This pin is the pivot of a sprung arm that presses a drive wheel against a rail. The arm is a fork that straddles a trolley.

- Positions count from the trolley's middle, the same on both sides. The fixed plates lie from 45 to 53 mm and the fork's cheeks from 58.5 to 64.5 mm. All four have 12 mm reamed holes.
- The arm swings less than 3 degrees, slowly and often.
- The worst force between arm and trolley is 750 N, shared by both sides.
- The pin must stay in place under vibration, yet come out on site with hand tools.
- Dusty, damp barn air. 50 a year.

Between plate and cheek the force acts over a lever of 61.5 - 49 = 12.5 mm. With 375 N a side, a 12 mm pin sees 375 x 12.5/168 = 28 MPa, so the reamed holes' own size is enough and no step is needed.

I turn it from C45 bar, grind it to 11.944 mm and zinc plate it 8 µm thick, which brings it to 11.96 mm. The 0.04 mm of play lets it slide through four holes in line and lets the arm swing.

A head or a nut would need room and could work loose. Instead there is a groove near each end, 11.5 mm in diameter and 1.1 mm wide, for a standard circlip. The clips sit 0.6 mm outside the cheeks, so the fork is never pinched. About 3 mm of the pin remains beyond each groove to back up the clip. The whole pin is 138.3 mm long, with chamfered ends for threading it in.

The model, in FreeCAD:

```python
"""Arm pin."""

import FreeCAD as App
import Part
from FreeCAD import Vector

CIRCLIP = {12: (11.5, 1, 1.7), 14: (13.4, 1, 2.1), 20: (19, 1.2, 2.6)}  # DIN 471 by shaft: groove, thickness, width
SIDE_IN = 45
SIDE_T = 8
SIDE_OUT = SIDE_IN + SIDE_T
PIVOT_D = 12
ARM_T = 6
ARM_GAP = 5.5
PIVOT_PLAY = 0.04
ARM_IN = SIDE_OUT + ARM_GAP
ARM_OUT = ARM_IN + ARM_T


def grooves(shaft, start, end, play):
    """Where two circlip grooves begin, if the clips leave so much play at each end of what lies between."""
    return start - play - CIRCLIP[shaft][1] - 0.1, end + play


def circlip_groove(shaft, z):
    groove, thick, _ = CIRCLIP[shaft]
    base = Vector(0, 0, z)
    return Part.makeCylinder(shaft, thick + 0.1, base).cut(Part.makeCylinder(groove / 2, thick + 0.1, base))


PIVOT_GROOVES = grooves(PIVOT_D, -ARM_OUT, ARM_OUT, 0.6)


def grooved_pin(d, seats, play=0):
    r, start, end = (d - play) / 2, seats[0] - 3, seats[1] + 4
    pin = Part.makeCylinder(r, end - start, Vector(0, 0, start))
    pin = pin.makeChamfer(0.8, [e for e in pin.Edges if isinstance(e.Curve, Part.Circle)])
    for z in seats:
        pin = pin.cut(circlip_groove(d, z))
    return pin


def make_arm_pin():
    return grooved_pin(PIVOT_D, PIVOT_GROOVES, PIVOT_PLAY)


result = make_arm_pin()
Part.show(result)
```
